In an oil-bath gearbox that rolls a robot's forearm, this countershaft takes torque from a wheel with a 22 mm bore and a 6 × 16 mm key, which sits 18 to 32 mm from the rear wall, and passes it to an output wheel of module 1.5 with 84 teeth, 37 to 59 mm from that wall and 81.75 mm away. Roller bearings of 15 × 35 × 11 mm carry it, one sunk behind the wall's face from −11 to 0 mm and one in the cover from 63 to 74 mm, while a neighbouring gear passes 15 mm from the axis between 2 and 14 mm. The output wheel takes 300 N·m at the peak, the shaft turns at 200 rpm, and production is 1,500 a year.

At the peak the output wheel pushes back with 300 N·m / 63 mm = 4.8 kN, so the shaft carries 89 N·m. The centre distance calls for 25 teeth. Cut on the shaft itself, they need no second key. Over the wheel's 22 mm width their roots see about 420 MPa, which calls for a case-hardened steel: 16MnCr5.

The shaft is turned, key-seated, hobbed, hardened, and ground on journals, wheel seat and flanks. The diameters step up from the rear, so the wheel and then its bearing go on from that end. A 20 mm length and the end of the wheel's seat clear the neighbouring gear, by 4 mm at least. The 22 mm seat follows, 0.03 mm oversize for a press fit, and the wheel stops against a 28 mm shoulder.

The rear journal is a press fit. The front one is 4 µm under 15 mm, so it slides into the bearing that already sits in the cover when the box is closed.

CAD program (build123d, mm):

```python
"""J4 second shaft, along z toward the cover; the rear wall's face is z = 187."""

import math
from typing import NamedTuple
from build123d import *

X, Y, Z = Vector(1, 0, 0), Vector(0, 1, 0), Vector(0, 0, 1)


class Seat(NamedTuple):
    """A stepped bore: (across, deep) from its mouth."""
    at: tuple
    out: Vector
    steps: list


class Groove(NamedTuple):
    """An O-ring's gland in a flat face."""
    at: tuple
    out: Vector
    bore: float


class Pocket(NamedTuple):
    """A milled flat: its floor, its size, its corner radius and the height that is cleared."""
    floor: Plane
    long: float
    wide: float
    corner: float
    high: float


class Round(NamedTuple):
    """A turned piece along z: where it starts, then (across, up to) outside and inside."""
    start: float
    outer: list
    inner: list = []
    cones: list = []  # the (across, z) edges that a seal's lip is pushed over


class Teeth(NamedTuple):
    module: float
    count: int
    start: float
    end: float
    thinned: float = 0.02  # its share of the mesh's backlash, in modules


def polar(r, degrees):
    return r * math.cos(math.radians(degrees)), r * math.sin(math.radians(degrees))


def facing(at, out, spin=0):
    """The plane at a point whose normal is out."""
    side = Y if abs(out.X) > 0.9 else X
    return Plane(at, x_dir=(side - out * side.dot(out)).rotate(Axis((0, 0, 0), out), spin), z_dir=out)


def oblong(u0, u1, v0, v1, r=0):
    return [(u0, v0, r), (u1, v0, r), (u1, v1, r), (u0, v1, r)]


def k5(bore):
    """A bearing's press seat on a shaft, at the middle of its tolerance."""
    return bore + (0.006 if bore < 30 else 0.01)


def h5(bore):
    """A seat that its inner ring is pushed onto by hand."""
    return bore - (0.004 if bore < 30 else 0.006)


def tip(teeth):
    return teeth.module * (teeth.count + 2), teeth.end


def backlash(teeth):
    return round(teeth.module * teeth.thinned, 3)


LEAD_IN = 0.5
SEAL_CONE = (2, 4)  # deep, long: the lead-in of DIN 3760
PRESS = 0.02
RP_EIGHTH = 9.728  # pipe thread ISO 7 Rp1/8
PITCH = {4: 0.7, 5: 0.8, 6: 1, 8: 1.25, 10: 1.5, 12: 1.75, 16: 1.5, 60: 2, RP_EIGHTH: 0.907}
CLEAR = {4: 4.5, 5: 5.5, 6: 6.6, 8: 9, 10: 11, 12: 13.5, 16: 18}
GLAND_WIDE = 2.8
GLAND_DEEP = 1.6
KEY, WHEEL_KEY = 5, 6
KEYS = {"Short key": (KEY, 10), "Wheel key": (WHEEL_KEY, 16), "Ring key": (KEY, 32)}  # DIN 6885 A: square, long
KEY_PROUD = {4: 1.5, 5: 2, 6: 2.5, 8: 3}
BOX_FLOOR = 187
BOX_SPLIT = 250
SECOND_WHEEL = Teeth(1.25, 76, 205, 219)
SECOND_PINION = Teeth(1.5, 25, 223, 247)
GEAR_SEAT, WHEEL_SEAT, JOURNAL, FREE_JOURNAL = 17, 22, k5(15), h5(15)
SECOND_SHAFT = Round(BOX_FLOOR - 11, [(JOURNAL, BOX_FLOOR), (20, SECOND_WHEEL.start - 5), (WHEEL_SEAT + 1.5 * PRESS, SECOND_WHEEL.end), (28, SECOND_PINION.start), tip(SECOND_PINION),
                                      (20, BOX_SPLIT), (FREE_JOURNAL, BOX_SPLIT + 11)])


def across_z(z):
    return Plane.XY.offset(z)


def outline(plane, corners):
    """A polygon on a plane; a third number on a corner is its radius."""
    with BuildSketch(plane) as sketch:
        turn = sum(a[0] * b[1] - a[1] * b[0] for a, b in zip(corners, corners[1:] + corners[:1]))
        Polygon(*[c[:2] for c in corners[::1 if turn > 0 else -1]], align=None)
        for u, v, *radius in corners:
            if radius and radius[0]:
                fillet(sketch.vertices().sort_by_distance((u, v, 0))[0], radius[0])
    return sketch.sketch


def turned(profile, plane=Plane.XY, mode=Mode.ADD):
    """Revolves (r, z) corners about the plane's normal."""
    revolve(outline(Plane(plane.origin, x_dir=plane.x_dir, z_dir=-plane.y_dir), profile), Axis(plane.origin, plane.z_dir), mode=mode)


def stepped(start, steps):
    """(r, z) corners of (across, up to) steps."""
    return [(d / 2, z) for (d, end), begin in zip(steps, [start, *(s[1] for s in steps)]) for z in (begin, end)]


def broken(line, ends, keep, cones=()):
    """A stepped line, metal to its left, with a lead-in chamfer on each outside corner."""
    out = []
    for a, b, c in zip([ends[0], *line], line, [*line[1:], ends[1]]):
        before, after = Vector(a) - Vector(b), Vector(c) - Vector(b)
        if after.cross(before).Z > 0 and min(before.length, after.length) > 1.5 * LEAD_IN and not keep(b):
            face = abs((before + after).X)
            sizes = (min(SEAL_CONE[0], face - 2 * LEAD_IN), SEAL_CONE[1]) if (2 * b[0], b[1]) in cones else (LEAD_IN, LEAD_IN)
            out += [tuple(Vector(b) + way.normalized() * sizes[way.Y != 0])[:2] for way in (before, after)]
        else:
            out.append(b)
    return out


def round_lines(piece):
    """The outside and the bore of a turned piece; edges that look into a neck, and those of screw holes, stay square."""
    outer, inner = stepped(piece.start, piece.outer), stepped(piece.start, piece.inner or [(0, piece.outer[-1][1])])[::-1]
    necks = [z for k in range(2, len(outer) - 2, 2) if outer[k - 1][0] > outer[k][0] < outer[k + 2][0] for _, z in outer[k:k + 2]]
    return broken(outer, (inner[-1], inner[0]), lambda c: c[1] in necks, piece.cones), broken(inner, (outer[-1], outer[0]), lambda c: c[0] < 6)


def spun(piece):
    outer, inner = round_lines(piece)
    turned(outer + inner)


def half_tooth(module, count, r, thinner):
    """Half the angle that a 20 degree involute tooth takes at a radius."""
    pitch_r = module * count / 2
    pitch_roll, roll = (math.acos(min(1, pitch_r * math.cos(math.radians(20)) / at)) for at in (pitch_r, r))
    return math.degrees((math.pi * module / 2 - thinner) / 2 / pitch_r + math.tan(pitch_roll) - pitch_roll - math.tan(roll) + roll)


def cut_teeth(teeth):
    """Involute gaps; a tooth stands on +x."""
    m, pitch_r = teeth.module, teeth.module * teeth.count / 2
    half = lambda r: half_tooth(m, teeth.count, r, backlash(teeth))
    root, foot, top, step = pitch_r - 1.25 * m, max(pitch_r * math.cos(math.radians(20)), pitch_r - m), pitch_r + 1.05 * m, 360 / teeth.count
    flank = lambda middle, s: [polar(r, middle + s * (half(r) + math.degrees(0.15 * m / r) * (r == root))) for r in (root, foot, pitch_r + 0.1 * m, top)]
    edges = []
    for k in range(teeth.count):
        up, down, following = flank(k * step, -1), flank(k * step, 1)[::-1], flank((k + 1) * step, -1)
        edges += [Edge.make_line(*up[:2]), Edge.make_three_point_arc(*up[1:]), Edge.make_line(up[3], down[0]),
                  Edge.make_three_point_arc(*down[:3]), Edge.make_line(*down[2:]), Edge.make_line(down[3], following[0])]
    gaps = Face(Wire.make_circle(top + m), [Wire(edges)])
    extrude(across_z(teeth.start) * gaps, teeth.end - teeth.start, dir=Z, clean=False, mode=Mode.SUBTRACT)


def key_seat(key, middle, shaft=GEAR_SEAT):
    size, long = KEYS[key]
    sunk = size - KEY_PROUD[size]
    return Pocket(facing((shaft / 2 - sunk, 0, middle), X, 90), long, size, size / 2 - 0.01, sunk + 0.1)


def pitch_of(holes):
    return holes.pitch or PITCH[holes.size]


def drill_depth(holes):
    """How far the drill's full diameter goes."""
    return holes.drilled or holes.depth + (0 if holes.through else 2 * pitch_of(holes) if holes.kind == "tapped" else 1)


def drill_size(holes):
    return CLEAR[holes.size] if holes.kind == "clear" else round(holes.size - (pitch_of(holes) if holes.kind == "tapped" else 0.2 * (holes.kind == "reamed")) + 0.001, 1)


def seat_lead(seat):
    """The radius and depth of the edge that leads into a seat."""
    glanded = seat.steps[0][1] == GLAND_DEEP
    return seat.steps[glanded][0] / 2, GLAND_DEEP * glanded


def machine(*features):
    """Bores seats, mills glands and flats, and drills, taps and reams holes in the piece that is being built."""
    down, up = (Align.CENTER, Align.CENTER, Align.MAX), (Align.CENTER, Align.CENTER, Align.MIN)
    for feature in features:
        if isinstance(feature, Seat):
            r, deep = seat_lead(feature)
            wall = [q for p in stepped(0, feature.steps) for q in ([(r + LEAD_IN, deep), (r, deep + LEAD_IN)] if p == (r, deep) else [p])]
            turned([(0, 0), *wall, (0, wall[-1][1])], facing(feature.at, -feature.out), Mode.SUBTRACT)
        elif isinstance(feature, Groove):
            turned(oblong(feature.bore / 2, feature.bore / 2 + GLAND_WIDE, 0, GLAND_DEEP), facing(feature.at, -feature.out), Mode.SUBTRACT)
        elif isinstance(feature, Pocket):
            extrude(outline(feature.floor, oblong(-feature.long / 2, feature.long / 2, -feature.wide / 2, feature.wide / 2, feature.corner)), feature.high, mode=Mode.SUBTRACT)
        else:
            with Locations(*[facing(p, feature.out) for p in feature.at]):
                if feature.kind != "clear":
                    Cylinder(feature.size / 2, feature.depth, align=down, mode=Mode.SUBTRACT)
                if feature.kind == "clear" or not feature.through:
                    Cylinder(drill_size(feature) / 2, drill_depth(feature), align=down, mode=Mode.SUBTRACT)
                if feature.sink[0]:
                    Cylinder(feature.sink[0] / 2, feature.sink[1], align=up, mode=Mode.SUBTRACT)


SECOND_KEY = key_seat("Wheel key", SECOND_WHEEL.end - 9, WHEEL_SEAT)
piece = SECOND_SHAFT
teeth = SECOND_PINION
seat = SECOND_KEY

with BuildPart() as shaft:
    spun(piece)
    cut_teeth(teeth)
    machine(seat)

result = shaft.part
```
